This is the front wall of a fighting robot's chest, the face that opponents hit and spectators see. Datum is the middle of its lower edge.

Floor and top are 1.52 mm plates. The floor's underside is level with your lower edge, and the top's upper face lies 72 mm above it. Each sends a tab 16 mm wide forward on the centre line. Behind the corners stand four blocks with M2.5 threads, 40 mm to each side, at 4.7 and 67.3 mm up. The side walls start 45 mm from the centre and run back at a slant.

A blow counts as 100 N on the middle. A circuit board, 36 mm wide, has its edge 1.5 mm behind your rear face at half height, and must not be touched. Indoor use, one piece a year.

The blow and the board behind it set the thickness. Taken as a beam 72 mm high between screws 80 mm apart, a 1.52 mm aluminium plate bends by 100 x 80³ / (48 x 69,000 x 21) = 0.7 mm, half of the gap. In 1.21 mm sheet it would be 1.45 mm, which leaves nothing to spare. The stress is about 75 MPa, well below the yield of 6061-T6.

The plate is 90 x 72 mm, laser-cut with 1 mm corners, and flat, so a dented one is quickly replaced. It is anodised copper-red, as it is the face on show.

At top and bottom a notch 16.3 mm wide and 1.52 mm deep takes the tab. The tabs locate the plate sideways and carry shear, so the four screws in 2.7 mm holes only hold it on. The relieved notch corners let the square tabs seat fully.

The part in CadQuery (millimetres):

```python
"""Chest front. The origin lies 35 mm below the middle of the lower edge, on the rear face; y runs up and z to the front."""

import cadquery as cq

THIN = 1.52
BLOCK = 6.35
CLEAR = {2: 2.2, 2.5: 2.7, 3: 3.2}
TAB_PLAY, RELIEF = 0.3, 0.6
CORNER = 1
CHEST_W = 90
CHEST_BOTTOM = 35
CHEST_TOP = 107
CHEST_TAB = 16
FRONT_SCREW = 5
CHEST_SCREW_Z = (CHEST_BOTTOM + THIN + BLOCK / 2, CHEST_TOP - THIN - BLOCK / 2)


def notch(y, toward, sheet, width):
    """A cutter for an open slot with relieved corners for the tab of a plate whose middle lies at that height; it opens up (1) or down (-1)."""
    floor = y - toward * sheet / 2
    slot = (
        cq.Workplane("XY")
        .center(0, floor + toward * (sheet + 1))
        .rect(width + TAB_PLAY, 2 * sheet + 2)
        .extrude(sheet)
    )
    x = (width + TAB_PLAY - RELIEF) / 2
    relief = cq.Workplane("XY").pushPoints([(-x, floor), (x, floor)]).circle(RELIEF).extrude(sheet)
    return slot.union(relief)


def either_side(points):
    return [(s * x, y) for x, y in points for s in (1, -1)]


def make_chest_front():
    return (
        cq.Workplane("XY")
        .center(0, (CHEST_BOTTOM + CHEST_TOP) / 2)
        .rect(CHEST_W, CHEST_TOP - CHEST_BOTTOM)
        .extrude(THIN)
        .edges("|Z")
        .fillet(CORNER)
        .cut(notch(CHEST_BOTTOM + THIN / 2, -1, THIN, CHEST_TAB))
        .cut(notch(CHEST_TOP - THIN / 2, 1, THIN, CHEST_TAB))
        .faces(">Z")
        .workplane(origin=(0, 0, 0))
        .pushPoints(either_side([(CHEST_W / 2 - FRONT_SCREW, z) for z in CHEST_SCREW_Z]))
        .hole(CLEAR[2.5])
    )


result = make_chest_front()
```
